A pair of 11 mm bearings sits in a steel block and something has to hold their outer rings in. That is your part, 300 a year. Datum: the block's rear face on the bearing axis, +x into the block.

The bore is 11 H7. The outer rings' rear face is at x=3.5 nominally, but a narrow pair can put it at x=4.0, and it must still be clamped. Thrust toward you reaches 380 N. Inner rings, 6.4 mm across, and a 6 mm sleeve behind them turn and must not be touched. The block has four M2 threads on a 15 mm circle, at 45 degrees.

A hexagon nut, 10 across flats with chamfered corners, turns behind x=−4.8. The motor bracket's 19.5 mm bore slides over your part and is centred by it, so the outside must run true to the bearing seat.

The part both clamps and centres, so spigot, rim and bore are turned in one chucking, from free-cutting steel, then blackened.

The spigot is 4.1 mm long. On a nominal pair it leaves 0.6 mm of air under the flange, and on the narrowest pair still 0.1 mm, so the screws always press on the rings and never bottom on the block. Its 10.95 mm diameter slides into the seat. The 8.6 mm bore clears the inner rings by 1.1 mm and the sleeve by 1.3 mm all round.

The flange is 2 mm thick, which lets M2 cap heads end at x=−4.6, 0.2 mm short of the turning nut; the nut's chamfer widens that gap where its corners pass the heads. Each screw takes 380 / 4 = 95 N, or 46 MPa. The rim is 19.4 mm across, 0.1 mm under the bracket's bore, with a small chamfer to lead the bracket on.

CAD program (CadQuery, mm):

```python
"""Bearing retainer. Its z runs along the brief's x, from the flange's front face, which stands at x=-0.6 on a nominal pair."""

import math
import cadquery as cq

CLEARANCE = {2: 2.4, 2.5: 2.9, 3: 3.4, 4: 4.5}
EDGE = 0.3  # edge break and lead-in
CAVITY_D = 19.5
BEARING = (4, 11, 4)  # bore, outside, width
SEAT_DEPTH, SHOULDER_D = 11.5, 8.6
RETAINER_THICK, RETAINER_PCD = 2, 15
RETAINER_GAP = 0.6  # under its flange, so that the screws clamp the outer rings of the narrowest matched pair that ISO 492 allows
RETAINER_PLAY = (0.1, 0.05)  # in the bracket, in the block
SPIGOT = SEAT_DEPTH - 2 * BEARING[2] + RETAINER_GAP
RETAINER_SCREWS = [(RETAINER_PCD / 2 * math.cos(math.radians(a)), RETAINER_PCD / 2 * math.sin(math.radians(a))) for a in (45, 135, 225, 315)]


def turned(corners):
    """A profile of (radius, z) corners, revolved about z."""
    return cq.Workplane("XZ").polyline(corners).close().revolve(360, (0, 0, 0), (0, 1, 0))


rim, spigot, bore = (CAVITY_D - RETAINER_PLAY[0]) / 2, (BEARING[1] - RETAINER_PLAY[1]) / 2, SHOULDER_D / 2
retainer = turned([(bore, -RETAINER_THICK), (rim - EDGE, -RETAINER_THICK), (rim, EDGE - RETAINER_THICK), (rim, 0), (spigot, 0),
                   (spigot, SPIGOT - EDGE), (spigot - EDGE, SPIGOT), (bore, SPIGOT)])
retainer = (
    retainer.copyWorkplane(cq.Workplane("XY"))
    .pushPoints(RETAINER_SCREWS)
    .hole(CLEARANCE[2], RETAINER_THICK)
)

result = retainer
```
